This cap closes an upside-down soap bottle and plugs it into a pump; 180,000 a year, tightened by hand to about 1.5 N·m. The bottle has a 28-400 neck, 27.4 mm over the thread, 25 mm at the root, 23.2 mm inside, at 4.23 mm pitch, and seals on a flat silicone ring 1.5 mm thick and 3 mm wide. An inlet valve goes in from below: a nozzle with a 9.2 mm plug 5.6 mm long and an 11.6 mm flange, and a 5 mm ball that needs a seat. From that flange's upper face, the pump's 12 mm socket reaches 7.1 mm up, and two claws 34.2 mm apart have noses 32.4 mm apart at 11.9 mm, to hold the cap against 7 N of lift. Air enters through an umbrella valve, 6 mm wide on a 1.8 mm stem, and its bubbles must stay out of the inlet.

The inlet valve goes into a spigot 9.5 mm long on the cap's axis, so the bottle stays shut while it is turned over. The spigot has a 90° seat for the ball and a groove that locks the nozzle. Above the socket, a ring 34 mm across with a sloped top gives the claws their hold.

Injection-moulded PP suits soap and threads. A full thread would need an unscrewing core, so I split it into eight lengths of 24°. Blades of the mould reach them through windows in the floor's rim. The windows begin just outside the bottle's rim, clear of the seal, and the bridges between them support the floor. The thread's crest is 25.4 mm, which overlaps the neck's by 1 mm.

The vent valve sits 7.5 mm off the axis, with a slot beside its stem for the air. A baffle 18 mm high stands between it and the inlet. Ribs outside give wet fingers a grip.

The part in FreeCAD (millimetres):

```python
"""Cap. 28-400 closure whose spigot holds the inlet valve, with a ring for the claws. z = 0 is the floor's underside, 9.5 mm above the upper face of the nozzle's flange"""

from math import radians, tan
import FreeCAD as App
import Part
from FreeCAD import Vector

DRAFT, CORE_DRAFT = 0.5, 0.8  # on the baffle, and on the nozzle's seat
SLOPE = tan(radians(CORE_DRAFT))
PLAY = 0.2
BARB = 0.22
RIB = 1.2
CLAW_X = 17.1
PORT_D = 3.2
CAGE_D = 7
PLUG_D = 9
TUBE_D = 11.6
SEAT = 5.7  # foot of the 90 degree seat
THREAD_D = 27.4
THREAD_PITCH = 4.23
THREAD_START = 2.2
FLANK = tan(radians(30))
CAP_D, CAP_BORE, CAP_CREST, CAP_T, CAP_H, SPIGOT_L = 30.8, 27.7, 25.4, 1.6, 12.3, 9.5
THREAD_ARC, THREAD_ANGLES = 24, range(0, 360, 45)  # the cap's thread is in eight short lengths, with bridges between them that hold the floor flat, and needs no unscrewing core
CAP_RING_R, CAP_RING_H = CLAW_X - 0.1, 1.6
GASKET_T = 1.5
GASKET_SQUEEZE = 0.3
VENT_X = 7.5
VENT_D = 6
VENT_STEM = 1.8
BAFFLE_X, BAFFLE_W, BAFFLE_H = 3.7, 16, 18
RIM = CAP_T + GASKET_T - GASKET_SQUEEZE  # of the bottle, above the cap's underside

ORIGIN, Z_AXIS = Vector(0, 0, 0), Vector(0, 0, 1)


def polygon(points):
    """Closed wire through 3D points."""
    return Part.makePolygon([Vector(*p) for p in [*points, points[0]]])


def revolved(section):
    """Solid of revolution about z, from the (radius, z) points of its half section."""
    return Part.Face(polygon([(r, 0, z) for r, z in section])).revolve(ORIGIN, Z_AXIS, 360)


def barbed_seat(radius, top):
    """The side of a nozzle's plug, or of its seat: a lead-in, and a slight taper with a ring that locks it."""
    steps = ((0, BARB), (0.6, 0), (1.5, 0), (1.7, BARB), (2.1, BARB), (2.9, 0), (top, 0))
    return [(radius - z * SLOPE + out, z) for z, out in steps]


def valve_pocket():
    """Half section of the room for a nozzle and a ball, with the seat and its port."""
    throat = SEAT + (CAGE_D - PORT_D) / 2
    return [(0, 0), *barbed_seat(PLUG_D / 2, SEAT), (CAGE_D / 2, SEAT), (PORT_D / 2, throat),
            (PORT_D / 2, SPIGOT_L + CAP_T), (0, SPIGOT_L + CAP_T)]


def thread_ridge(root, crest, start, turns, tip=0.5):
    """A right-handed ridge with 30 degree flanks, that starts on +x at that height. tip: half the width of its crest."""
    foot = root + (0.3 if root > crest else -0.3)
    half = tip + abs(crest - foot) * FLANK
    path = Part.makeHelix(THREAD_PITCH, turns * THREAD_PITCH, root)
    path.translate(Vector(0, 0, start))
    profile = polygon([(foot, 0, start - half), (crest, 0, start - tip), (crest, 0, start + tip), (foot, 0, start + half)])
    return Part.Wire(path).makePipeShell([profile], True, True)


def cap_thread_height(angle):
    """The middle of the cap's thread, which bears on the upper flank of the neck's."""
    return RIM + THREAD_START + 1.03 + (THREAD_D - CAP_CREST) / 2 * FLANK + THREAD_PITCH * angle / 360


def cap_window(angle):
    """The opening through which a length of the cap's thread is moulded. It lies outside the gasket's seal."""
    inner, outer, top = CAP_CREST / 2, CAP_BORE / 2 + 0.15, cap_thread_height(angle + THREAD_ARC / 2)
    spread = top * tan(radians(1))  # the ends have 1 degree of draft, and widen towards the underside
    ring = revolved([(inner - 0.1, 0), (outer + PLAY, 0), (outer, top), (inner, top)])
    ring.rotate(ORIGIN, Z_AXIS, 180)  # keeps the seam out of the window
    length = Vector(CAP_D / 2, 0, 0)
    first_end = Part.Face(polygon([(0, -spread, 0), (0, 10, 0), (0, 10, top), (0, 0, top)])).extrude(length)
    last_end = Part.Face(polygon([(0, spread, 0), (0, 0, top), (0, -10, top), (0, -10, 0)])).extrude(length)
    last_end.rotate(ORIGIN, Z_AXIS, THREAD_ARC)
    window = ring.common(first_end).common(last_end)
    window.rotate(ORIGIN, Z_AXIS, angle)
    return window


skirt = CAP_D / 2
cap = revolved([
    (0, -SPIGOT_L), (TUBE_D / 2 - 0.05, -SPIGOT_L), (TUBE_D / 2 + 0.1, 0), (CAP_RING_R - 0.6, 0), (CAP_RING_R, 0.6),
    (CAP_RING_R, CAP_RING_H), (skirt + 0.15, CAP_RING_H + CAP_RING_R - skirt - 0.15), (skirt, CAP_H),
    (CAP_BORE / 2 + 0.15, CAP_H), (CAP_BORE / 2, CAP_T), (3, CAP_T), (2.9, 0), (0, -2.9)])
cap.rotate(ORIGIN, Z_AXIS, -10)  # keeps the seam clear of the windows and the grip ribs
pocket = revolved(valve_pocket())
pocket.translate(Vector(0, 0, -SPIGOT_L))
cap = cap.cut(pocket)

for angle in THREAD_ANGLES:
    ridge = thread_ridge(CAP_BORE / 2, CAP_CREST / 2, cap_thread_height(angle), THREAD_ARC / 360)
    ridge.rotate(ORIGIN, Z_AXIS, angle)
    cap = cap.cut(cap_window(angle)).fuse(ridge)

# grip ribs
rib_h = CAP_H - CAP_RING_H - 0.5
ribs = []
for angle in range(0, 360, 15):
    rib = Part.makeCone(0.7, 0.7 - rib_h * tan(radians(1)), rib_h, Vector(-skirt, 0, CAP_RING_H))
    rib.rotate(ORIGIN, Z_AXIS, angle)
    ribs.append(rib)
cap = cap.multiFuse(ribs)

# baffle: the vent's bubbles rise behind it, away from the inlet
foot = RIB / 2
tip = foot - BAFFLE_H * tan(radians(DRAFT))
reach = BAFFLE_W / 2 - foot  # to the centres of its round ends
baffle = Part.Face(polygon([(-foot, -reach, 0), (foot, -reach, 0), (tip, -reach, BAFFLE_H), (-tip, -reach, BAFFLE_H)]))
baffle = baffle.extrude(Vector(0, 2 * reach, 0))
left_end = Part.makeCone(foot, tip, BAFFLE_H, Vector(0, reach, 0), Z_AXIS, 180)
right_end = left_end.copy()
right_end.rotate(ORIGIN, Z_AXIS, 180)
baffle = baffle.multiFuse([left_end, right_end]).removeSplitter()
baffle.translate(Vector(BAFFLE_X, 0, CAP_T))
cap = cap.fuse(baffle)

stem = Part.makeCylinder(VENT_STEM / 2, CAP_T)
reach = (VENT_D - 1.6 - 1) / 2
slot = Part.Wire([
    Part.LineSegment(Vector(-reach, -0.5, 0), Vector(reach, -0.5, 0)).toShape(),
    Part.Arc(Vector(reach, -0.5, 0), Vector(reach + 0.5, 0, 0), Vector(reach, 0.5, 0)).toShape(),
    Part.LineSegment(Vector(reach, 0.5, 0), Vector(-reach, 0.5, 0)).toShape(),
    Part.Arc(Vector(-reach, 0.5, 0), Vector(-reach - 0.5, 0, 0), Vector(-reach, -0.5, 0)).toShape(),
])
slot = Part.Face(slot).extrude(Vector(0, 0, CAP_T))  # air passes beside the vent valve's stem
vent = stem.fuse(slot)
vent.Placement = App.Placement(Vector(VENT_X, 0, 0), App.Rotation(Z_AXIS, 90))
cap = cap.cut(vent)

result = cap.removeSplitter()
Part.show(result)
```
